Design the return wheel for a toothed belt that drives a laboratory robot's slide. It turns in a fork at the end opposite the motor. Heights are from the lower face of the fork's gap.

- Fork gap: 18.3 mm high; its closed end is 14 mm from the wheel's axis.
- Belt: HTD 3M, 15 mm wide, from 1.5 to 16.5 mm. Teeth face the wheel, 1.2 mm high, with a 1.2 mm back.
- The strands must run parallel from a 20-tooth pulley, which puts the tooth tips 7.97 mm from the axis.
- Two ball bearings, 5 × 11 × 5 mm, sit on a fixed pin from 4 to 14 mm. Spacers 7 mm across hold their inner rings from both sides. The stack floats 0.3 mm upward.
- Pull: 120 N a strand, 240 N in all.
- Speed: about 500 rpm, reversing often.
- Dry indoor air, 240 wheels a year.

The tread has the same 20 HTD 3M grooves as the pulley, 18.34 mm across their lands, so both strands stay parallel. A smooth tread would have to be 15.94 mm across for that, with the tooth tips riding on it. That is too small for a smooth wheel inside the belt: the usual rule asks for at least 40 teeth, which is 38 mm in 3M. On a smaller one the belt bends from tip to tip, runs roughly and wears its teeth. The grooves are 1.3 mm deep, 0.1 mm more than the teeth are high, and leave a wall of 2.4 mm over the bearings.

Flanges 22 mm across keep the belt on. They stand 0.6 mm above its back and leave 15.4 mm between them for the 15 mm belt. The wheel is 17 mm high, 0.5 mm clear of the fork below and at least that above.

The bearing seat is bored 0.01 mm under 11 mm for a light press. It ends at a shoulder 3.5 mm from the lower face, which centres the bearing pair under the belt, so the 240 N doesn't tip the wheel. Below the shoulder a 9.5 mm bore clears the spacer and touches only the outer ring.

I turn it from toothed pulley bar in 6061-T6, light for frequent reversals. The bar is set to run true before the seat is bored. The flanges are separate rings pressed on, because the teeth can't be hobbed between solid ones. Each sits on a step turned to 15.5 mm, just below the floors of the grooves. The program draws them in one with the wheel.

CAD program (FreeCAD, mm):

```python
"""Idler. z = 0 is the wheel's own lower face, 0.5 mm above the lower face of the fork's gap."""

from math import pi
import FreeCAD as App
import Part
from FreeCAD import Vector

LEAD_IN = 0.5
BEARING_PRESS = 0.01
BELT_PITCH = 3
TEETH = 20
TOOTH_H = 1.2
GROOVE_H = TOOTH_H + 0.1
GROOVE_W = (2.1, 1.4)  # at the lands and at the floor, as on the pulley
PULLEY_R = TEETH * BELT_PITCH / (2 * pi) - 0.38
IDLER_H = 17
IDLER_FLANGE_R = 11
IDLER_FLANGE_T = 0.8  # the flanges are rings pressed on, drawn in one with the wheel
IDLER_SHOULDER = 3.5


def outline(points):
    """A closed outline."""
    return Part.Face(Part.makePolygon(points + points[:1]))


def turned(profile):
    face = outline([Vector(r, 0, z) for r, z in profile])
    return face.revolve(Vector(0, 0, 0), Vector(0, 0, 1), 360)


def idler_profile():
    rim, tread, t, seat = IDLER_FLANGE_R, PULLEY_R, IDLER_FLANGE_T, (11 - BEARING_PRESS) / 2
    outside = [(rim, IDLER_H), (rim, IDLER_H - t), (tread, IDLER_H - t), (tread, t), (rim, t), (rim, 0)]
    inside = [(seat + LEAD_IN, IDLER_H), (seat, IDLER_H - LEAD_IN), (seat, IDLER_SHOULDER), (4.75, IDLER_SHOULDER), (4.75, 0)]  # two bearings 685
    return outside, inside


def from_profile(profile):
    outside, inside = profile
    return turned(outside + inside[::-1])


def groove_section():
    """The groove that looks along +x, open past the lands."""
    mouth, floor = GROOVE_W[0] / 2, GROOVE_W[1] / 2
    root, past = PULLEY_R - GROOVE_H, PULLEY_R + 1
    return [(root, -floor), (PULLEY_R, -mouth), (past, -mouth), (past, mouth), (PULLEY_R, mouth), (root, floor)]


idler = from_profile(idler_profile())
section = outline([Vector(x, y, IDLER_FLANGE_T) for x, y in groove_section()])
groove = section.extrude(Vector(0, 0, IDLER_H - 2 * IDLER_FLANGE_T))
grooves = [groove.rotated(Vector(0, 0, 0), Vector(0, 0, 1), i * 360 / TEETH) for i in range(TEETH)]
idler = idler.cut(grooves).removeSplitter()

result = idler
Part.show(result)
```
